Crossing a small upright-hovering aircraft's wing at right angles, the keel carries the battery, the electronics and a rudder. Take y from the wing's mid-plane and z from the tail. The 3 mm wing enters from the front back to z 250. A wooden bearer, 10 mm thick, has its rear face at z 463.4, and its post reaches y -28. The rudder, 296 mm wide, hinges at z 50.5 with 1.5 mm free ahead of the line. A 5 mm spar passes at y -4.6, z 315, and two plates, 51 x 0.5 mm, pass against the wing's underside at z 315 and 166. The 85 g pack lies alongside from y -4 to -38, z 387 to 450. A servo, 22.8 mm long in z, is tied on at y 18.5, z 363.6, its arm swinging through at y 35.5, z 358. A speed controller, 23 mm wide, sits at y -20.5 with its tie at z 324, and a 4.8 mm strap round the pack passes through the keel at y -4 to -2.7, z 423. Servo plugs, 8.1 mm across corners, must cross. One is needed a year; every gram costs hover time.

Mass rules here, so the keel is 3 mm twin-wall polypropylene, routed from flat sheet. Its flutes run parallel to the rudder's hinge, so the rear edge ends on a whole web and leaves a closed flute for the hinge to be fixed to.

A 3.3 mm slot, open at the nose, lets the keel slide onto the wing from the tail. The front edge steps round the bearer and its post. Beside the pack the keel is 38 mm deep, level with the pack's lower edge, so the whole pack has sheet behind it. Toward the tail it widens to the rudder's 296 mm through blends of 40 mm radius.

The spar's passage is 5.6 mm wide and opens into the wing slot. The two plates get 2.2 mm slits. Two 9 mm holes pass the servo plugs with 0.9 mm to spare, and further slits take the ties.

The part in build123d (millimetres):

```python
"""Keel, lying flat: x here is the brief's y, y here is the brief's z, and z runs through the sheet's thickness."""

from functools import cache
from build123d import *

SHEET = 3
FACE = SHEET / 2
FLUTE = 3.25
SKIN, WEB = 0.2, 0.2
SLOT_PLAY = 0.3  # the sheet's thickness strays by 0.15
LAP_SLOT = SHEET + SLOT_PLAY
LAP_Z = 250  # where the half-lap slots of wing and keel meet
SLIT = 2.2
CORNER = 1.1
RUDDER_FLUTES = 15
NOSE_FLUTES = 145
RUDDER_CHORD = RUDDER_FLUTES * FLUTE + WEB
HINGE_GAP = FLUTE - WEB
RUDDER_Z = RUDDER_CHORD + HINGE_GAP / 2
SPAN, CHORD = 690, 500
NOSE_Z = NOSE_FLUTES * FLUTE + WEB
KEEL_NOSE, KEEL_BELLY, FIN = 35, 38, 148
KEEL_BROW, KEEL_CANOPY = (48, 436), (60, 382)
KEEL_CREST, KEEL_BACK = (64, 310), (50, 185)
KEEL_CHIN, KEEL_BELLY_END, KEEL_WAIST = 452, 280, (-30, 170)
FIN_SHOULDER = (122, 104)
FIN_BLEND = 40
LEAD_HOLE, LEAD_HOLES = 9, [(9.5, 445), (-15, 347)]  # each passes a servo plug, 8.1 across its corners
SPAR_D = 5
SPAR_Z = 315
PLATE_LENGTH = 51
PLATE_T = 0.5
PLATE_Z = (SPAR_Z, 166)
SPAR_Y = -(FACE + PLATE_T + 0.1 + SPAR_D / 2)
BEARER_WIDTH = 10
BEARER_DEPTH = 8
POST_REACH = 28
SERVO_LENGTH = 22.8
SERVO_WIDTH = 11.6
SERVO_HEIGHT = 20
SERVO_MID = (SERVO_WIDTH - SERVO_LENGTH) / 2
ARM_Z = 27
RUDDER_SERVO_Y, RUDDER_SERVO_Z = 8.5, 358
RUDDER_ARM_Y = RUDDER_SERVO_Y + ARM_Z
ARM_SLOT = (22, 3)
TIE_T = 1
TIE_SLOT = 5
TIE_PITCH = SERVO_LENGTH + TIE_T
GEAR_Y = -4
STRAP_WIDTH = 4.8
STRAP_Z = 423
CONTROLLER = (5.5, 23, 30)
CONTROLLER_Y = -20.5
CONTROLLER_TIE_Z = 324
RUDDER_SEAT = (RUDDER_SERVO_Y + SERVO_HEIGHT / 2, RUDDER_SERVO_Z - SERVO_MID)


def flute_numbers(outline):
    """The flutes that cross an outline, counted from the trailing edge."""
    box = outline.bounding_box()
    return range(int(box.min.Y / FLUTE + 0.01), int((box.max.Y - WEB) / FLUTE + 0.99))


def corners_near(sketch, points):
    return [sketch.vertices().sort_by_distance(point)[0] for point in points]


@cache
def keel_outline():
    aft, seat = RUDDER_Z + HINGE_GAP / 2, NOSE_Z - BEARER_DEPTH
    side, lower_shoulder = BEARER_WIDTH / 2 + CORNER, (-FIN_SHOULDER[0], FIN_SHOULDER[1])
    with BuildSketch() as outline:
        with BuildLine():
            Polyline(KEEL_BACK, FIN_SHOULDER, (FIN, aft), (-FIN, aft), lower_shoulder, KEEL_WAIST, (-KEEL_BELLY, KEEL_BELLY_END),
                     (-KEEL_BELLY, KEEL_CHIN), (-POST_REACH, seat), (side, seat), (side, NOSE_Z), (KEEL_NOSE, NOSE_Z))
            ThreePointArc((KEEL_NOSE, NOSE_Z), KEEL_BROW, KEEL_CANOPY)
            ThreePointArc(KEEL_CANOPY, KEEL_CREST, KEEL_BACK)
        make_face()
        fillet(corners_near(outline, [KEEL_BACK, FIN_SHOULDER, lower_shoulder, KEEL_WAIST]), FIN_BLEND)
        fillet(corners_near(outline, [(side, seat)]), CORNER)
        with Locations((0, CHORD)):
            SlotCenterToCenter(2 * (CHORD - LAP_Z), LAP_SLOT, rotation=90, mode=Mode.SUBTRACT)
        with Locations([(SLIT / 2 - FACE - PLATE_T - SLOT_PLAY, z) for z in PLATE_Z]):
            SlotCenterToCenter(PLATE_LENGTH, SLIT, rotation=90, mode=Mode.SUBTRACT)
        with Locations((SPAR_Y / 2 - FACE / 2, SPAR_Z)):
            SlotCenterToCenter(-SPAR_Y - FACE, SPAR_D + 2 * SLOT_PLAY, mode=Mode.SUBTRACT)
        with Locations((RUDDER_ARM_Y, RUDDER_SERVO_Z)):
            SlotOverall(*ARM_SLOT, rotation=90, mode=Mode.SUBTRACT)
        with Locations(RUDDER_SEAT), GridLocations(0, TIE_PITCH, 1, 2):
            SlotOverall(TIE_SLOT, SLIT, mode=Mode.SUBTRACT)
        with Locations((CONTROLLER_Y, CONTROLLER_TIE_Z)), GridLocations(CONTROLLER[1] + TIE_T, 0, 2, 1):
            SlotOverall(TIE_SLOT, SLIT, rotation=90, mode=Mode.SUBTRACT)
        with Locations((GEAR_Y / 2 - FACE / 4, STRAP_Z)):
            RectangleRounded(-GEAR_Y, STRAP_WIDTH + 2 * CORNER, CORNER, mode=Mode.SUBTRACT)
        with Locations(LEAD_HOLES):
            Circle(LEAD_HOLE / 2, mode=Mode.SUBTRACT)
    return outline.sketch


outline = keel_outline()

with BuildPart() as sheet:
    extrude(outline, amount=FACE, both=True)
    with BuildSketch(Plane.YZ):
        with Locations([((k + 0.5) * FLUTE + WEB / 2, 0) for k in flute_numbers(outline)]):
            Rectangle(FLUTE - WEB, SHEET - 2 * SKIN)
    extrude(amount=SPAN, both=True, mode=Mode.SUBTRACT)

result = sheet.part
```
